The upper body of a reception robot stands on one narrow post, and this part spreads the load from its frame to that post.

Origin: the floor under the drive axle's middle, front −y. The post's top is at z 228, x −43 to −20, y −72 to 120. It has M6 threads at x −31.5, y −60, −18, 20 and 108, 5 mm pins at y −40 and 44, and a 13 × 36 cable duct at y 78.

Above, a frame of 20 mm steel tube is welded on: lengthwise tubes at x ±110, cross tubes at y −40 and 44, and posts and lugs near the edge. Plastic shells end at z 232.3. Their outside is 400 wide at y 57, narrows 1.5° a side toward y ±215, and has R80 front and R85 rear corners.

Pushes at the top give 142 N m fore and aft and 50 N m sideways. Hands reach the edge. 200 a year.

It must be weldable to steel tube, flat, and thin enough for the gap under the shells. A 4 mm steel plate, laser cut, does all three.

Sideways, half the 50 N m comes in from each side. Along the post's 192 mm the plate has 192 × 4² / 6 = 512 mm³, so 25,000 / 512 = 49 MPa, before the cross tubes help.

Fore and aft is the hard case, since the 142 N m has to cross from the outer tubes to a post only 23 mm wide. The cross tubes, 84 mm apart, carry it: 142,000 / 84 = 1,690 N, down at one and up at the other. Even if all of that came from the rear posts at x ±172, it would bend the rear cross tube by 1,690 × 203.5 × 140.5 / 344 = 140,500 N mm. The tube, with its 2 mm wall, and 40 mm of the plate welded under it have about 1,100 mm³, so that is 128 MPa. S235 steel yields at 235.

The outline follows the shells' outside, so the plate ends flush below them and shows as a thin line. Because hands reach it, the whole outline is chamfered 0.4 mm on both faces.

Four 6.6 mm holes take the M6 screws. The two pin holes are 5.1 mm and drilled in a jig; they place the frame, while the screws only clamp. The cable opening is 16 mm wide, 3 more than the duct, so its long cut edges stand back from the cables.

The model, in OpenSCAD:

```openscad
// Body floor. Its edge shows as the dark line under the shells; a hand can reach it through the gap below, so it is broken on both sides.

$fn = 96;

CLEAR_6 = 6.6;
EDGE_BREAK = 0.4; // cut edges of steel plate that a hand meets
FRONT_R = 80;
REAR_R = 85;
RISER_X = -31.5;
RISER_BOLTS = [-60, -18, 20, 108];
RISER_PINS = [-40, 44];
PIN_D = 5;
DUCT_Y = 78;
DUCT = [13, 36];
DUCT_R = 6;
FLOOR_Z = 228;
FLOOR_T = 4;
BODY_HALF = 200;
BODY_END = 215;
SEAM_Y = 57;
SHELL_DRAFT = 1.5;
eps = 0.5;

function side_x(y) = BODY_HALF - abs(y - SEAM_Y) * tan(SHELL_DRAFT);

// A pair of round corners, tangent to the end and to the drafted sides.
module corners(y, r) {
    for (side = [-1, 1])
        translate([side * (side_x(y) - r / cos(SHELL_DRAFT)), y])
            circle(r, $fn = 240);
}

module plan() {
    hull() {
        corners(-BODY_END + FRONT_R, FRONT_R);
        corners(BODY_END - REAR_R, REAR_R);
        polygon([[-BODY_HALF, SEAM_Y], [0, -BODY_END], [BODY_HALF, SEAM_Y], [0, BODY_END]]);
    }
}

module floor_blank() {
    hull() {
        linear_extrude(FLOOR_T)
            offset(delta = -EDGE_BREAK) plan();
        translate([0, 0, EDGE_BREAK])
            linear_extrude(FLOOR_T - 2 * EDGE_BREAK) plan();
    }
}

module holes() {
    for (y = RISER_BOLTS)
        translate([RISER_X, y]) circle(d = CLEAR_6);
    for (y = RISER_PINS)
        translate([RISER_X, y]) circle(d = PIN_D + 0.1);
    translate([RISER_X, DUCT_Y])
        offset(r = DUCT_R)
            square([DUCT[0] + 3 - 2 * DUCT_R, DUCT[1] - 2 * DUCT_R], center = true);
}

translate([0, 0, FLOOR_Z])
    difference() {
        floor_blank();
        translate([0, 0, -eps])
            linear_extrude(FLOOR_T + 2 * eps) holes();
    }
```
